A gel holder has two leaves of glass-filled polypropylene that close by magnets. On one leaf we need a red marker that shows which pole it is and also shuts a magnet in for good.

Datum is the leaf's closing face. A round pocket, 12.5 mm across, opens outward from a floor 1.3 mm above that face. The magnet lies on this floor: 10 mm across, 3 mm thick, nickel-plated. Round the pocket, the finger scoop's surface lies at 5.5 mm. The marker should be easy to see and feel there, without catching a glove.

The magnet is pulled toward the floor, so the marker carries only finger pressure. The holder is rinsed under the tap after each run, and water must never reach the magnet. Make 4,000 a year.

Water is the real enemy here, so the button has to become one with the leaf. I make it of polypropylene, the leaf's own base plastic, and weld it in. Glue holds poorly on this plastic.

It is a small cap that fills the pocket. Its underside has a recess 10.2 wide and 3.1 deep, which leaves the magnet 0.1 mm all round and above, so the weld doesn't press on it. The skirt round the magnet is 1 mm thick and stands on the pocket's floor.

A cap only as wide as the pocket can't be welded tight, as there is nothing to melt. So this one has a band 13.0 mm across, from 2.8 to 4.2 mm above its foot. This overlaps the pocket's wall by 0.25 mm all round, and melts into it as ultrasound drives the cap home. Below the band the skirt is 12.2 mm across, so that it slips in first. The overlap makes 14 mm³ of melt, and the gap round the skirt has room for 16 mm³. Round a skirt of 12.3 mm it would have only 11 mm³, and the rest would well up at the rim.

The cap is 5.3 mm high in the middle and falls slightly to its rim. In place it stands 1.1 mm above the scoop: a fingertip finds it, and the rounded rim doesn't catch a glove.

An injection mould with two plates is enough, as nothing is undercut: it parts at the band, the widest place. The gate sits on the band, where its stub melts into the weld.

CAD program (FreeCAD, mm):

```python
"""Red button. Marks the pole, and shuts a closing magnet in.

z = 0 is the pocket's floor, 1.3 mm above the leaf's closing face; z points outward.
"""

import math
import FreeCAD as App
import Part
from FreeCAD import Vector

BUTTON_D = 12.5  # its pocket's width
BAND_D = 13  # overlaps the pocket's wall, and melts into it
SKIRT_D = 12.2  # slips in first, and leaves room for the melt
MAGNET_D = 10
MAGNET_H = 3


def round_corner(before, corner, after, radius):
    """The arc that rounds a corner between two straight lines."""
    a = (before - corner).normalize()
    b = (after - corner).normalize()
    half = a.getAngle(b) / 2
    middle = (a + b).normalize()
    reach = radius / math.tan(half)
    return Part.Arc(corner + a * reach,
                    corner + middle * (radius / math.sin(half) - radius),
                    corner + b * reach)


points = [Vector(MAGNET_D / 2 + 0.1, 0, 0),
          Vector(SKIRT_D / 2, 0, 0),
          Vector(SKIRT_D / 2, 0, 2.8),
          Vector(BAND_D / 2, 0, 2.8),
          Vector(BAND_D / 2, 0, 4.2),  # level with the scoop
          Vector(BUTTON_D / 2 - 0.1, 0, 4.8),
          Vector(0, 0, 5.3),
          Vector(0, 0, MAGNET_H + 0.1),
          Vector(MAGNET_D / 2 + 0.1, 0, MAGNET_H + 0.1)]

foot = round_corner(points[0], points[1], points[2], 0.3)
rim = round_corner(points[4], points[5], points[6], 0.6)

profile = Part.Wire([
    Part.makeLine(points[0], foot.StartPoint),
    foot.toShape(),
    Part.makeLine(foot.EndPoint, points[2]),
    Part.makeLine(points[2], points[3]),
    Part.makeLine(points[3], points[4]),
    Part.makeLine(points[4], rim.StartPoint),
    rim.toShape(),
    Part.makeLine(rim.EndPoint, points[6]),
    Part.makeLine(points[6], points[7]),
    Part.makeLine(points[7], points[8]),
    Part.makeLine(points[8], points[0]),
])

result = Part.Face(profile).revolve(Vector(0, 0, 0), Vector(0, 0, 1), 360)
Part.show(result)
```
